Our driverless machine needs a stand for its laser scanner on the flat steel deck. One per machine, 60 a year.

The scanner is 170 mm wide, 100 mm deep and 62 mm high, and weighs 0.9 kg. Its windows face front and rear and begin 10 mm above its base. In the base are two M5 threads, 80 mm apart across the machine, and a lead in the middle. The lead comes up through a 20 mm hole in the deck, directly below. Filler caps elsewhere on the deck stand 31 mm high, and the scanner must look over them, with its windows at least 60 mm above the deck. Its top may be at most 310 mm above the deck. The screws must be reachable with the stand in place. Vibration from a diesel engine, rain, dust.

Low and stiff is better than tall here, because any sway of the scanner shifts its picture. A height of 66 mm puts the windows 76 mm above the deck, well clear of the caps, and the scanner's top at 128 mm.

I bend one strip of 3 mm DC01, 84 mm wide, into a bridge. The legs slant out 12 mm each, from 126 mm across the top to 150 mm at the feet, which widens the stance. The feet have no flanges: they are welded straight to the deck, so there are only two bends.

Front and rear stay open. A spanner reaches the two M5 screws from below, through 5.5 mm holes 80 mm apart. A 20 mm hole in the top lies over the one in the deck, so the lead runs straight up under cover. At 3 mm the sheet holds 0.9 kg with ease and welds without burning through.

CAD program (build123d, mm):

```python
"""Pedestal. A folded stand for the sensor head, with slanting legs."""

from math import atan2, cos, degrees, radians, sin, tan
from build123d import *

RIGHT = (1, 0, 0)
AHEAD = (0, 1, 0)
UP = (0, 0, 1)
SIDES = (1, -1)


def polar(radius, angle, centre=(0, 0)):
    return centre[0] + radius * cos(radians(angle)), centre[1] + radius * sin(radians(angle))


def bearing_of(start, end):
    return degrees(atan2(end[1] - start[1], end[0] - start[0]))


CLEAR = {3: 3.4, 4: 4.5, 5: 5.5, 6: 6.6, 8: 9, 10: 11, 12: 13.5, 16: 17.5, 20: 22, 24: 26}
SENSOR_LEAD = 20
PEDESTAL = (150, 84, 66)


def outline(*points):
    """A face on XY through points (x, y). A third number rounds that corner; a negative one chamfers it."""
    spots, runs = [Vector(p[0], p[1]) for p in points], []
    for k, (p, spot) in enumerate(zip(points, spots)):
        size = p[2] if len(p) > 2 else 0
        a, b = (spots[k - 1] - spot).normalized(), (spots[(k + 1) % len(spots)] - spot).normalized()
        half = radians(a.get_angle(b)) / 2
        if size > 0:
            runs.append([spot + a * (size / tan(half)), spot + (a + b).normalized() * (size / sin(half) - size), spot + b * (size / tan(half))])
        else:
            runs.append([spot - a * size, spot - b * size] if size else [spot])
    edges = []
    for run, following in zip(runs, runs[1:] + runs[:1]):
        if len(run) > 1:
            edges.append(Edge.make_three_point_arc(*run) if len(run) == 3 else Edge.make_line(*run))
        if (run[-1] - following[0]).length > 1e-6:
            edges.append(Edge.make_line(run[-1], following[0]))
    face = Face(Wire(edges))
    return face if face.normal_at().Z > 0 else -face


def strip(thickness, radius, *points):
    """The section of a strip that follows a centre line, bent to an inside radius."""
    left, right = [], []
    for k, p in enumerate(points):
        before = bearing_of(points[k - 1], p) if k else bearing_of(p, points[1])
        turn = (bearing_of(p, points[k + 1]) - before + 180) % 360 - 180 if k < len(points) - 1 else 0
        for edge, side in ((left, 1), (right, -1)):
            spot = polar(side * thickness / 2 / cos(radians(turn / 2)), before + turn / 2 + 90, p)
            edge.append((*spot, radius + thickness * (turn * side < 0) if turn else 0))
    return outline(*left, *right[::-1])


def drill(diameter, depth, plane, *points):
    """Flat-ended holes that go into the open part against the plane's normal."""
    with Locations(*(plane.location * Pos(*p) for p in points or [(0, 0)])):
        Cylinder(diameter / 2, depth, align=(Align.CENTER, Align.CENTER, Align.MAX), mode=Mode.SUBTRACT)


def at(x=0, y=0, z=0, way=UP, ref=None):
    """A place whose z axis points along way and whose x axis along ref."""
    return Location(Plane((x, y, z), x_dir=ref or (AHEAD if abs(Vector(way).X) > 0.9 else RIGHT), z_dir=way))


def facing(x=0, y=0, z=0, way=UP):
    return Plane(at(x, y, z, way))


def fixings(size):
    """The centres of two holes on the x axis, each 15 in from an end of the length size[0]; 110 puts them 80 apart."""
    return [(s * (size[0] / 2 - 15), 0) for s in SIDES]


width, depth, height = PEDESTAL
with BuildPart() as stand:
    extrude(Plane.XZ * strip(3, 3, (-width / 2, 0.3), (12 - width / 2, height - 1.5), (width / 2 - 12, height - 1.5), (width / 2, 0.3)), amount=depth / 2, both=True)
    drill(CLEAR[5], 3, facing(z=height), *fixings((110,)))
    drill(SENSOR_LEAD, 3, facing(z=height))

result = stand.part
```
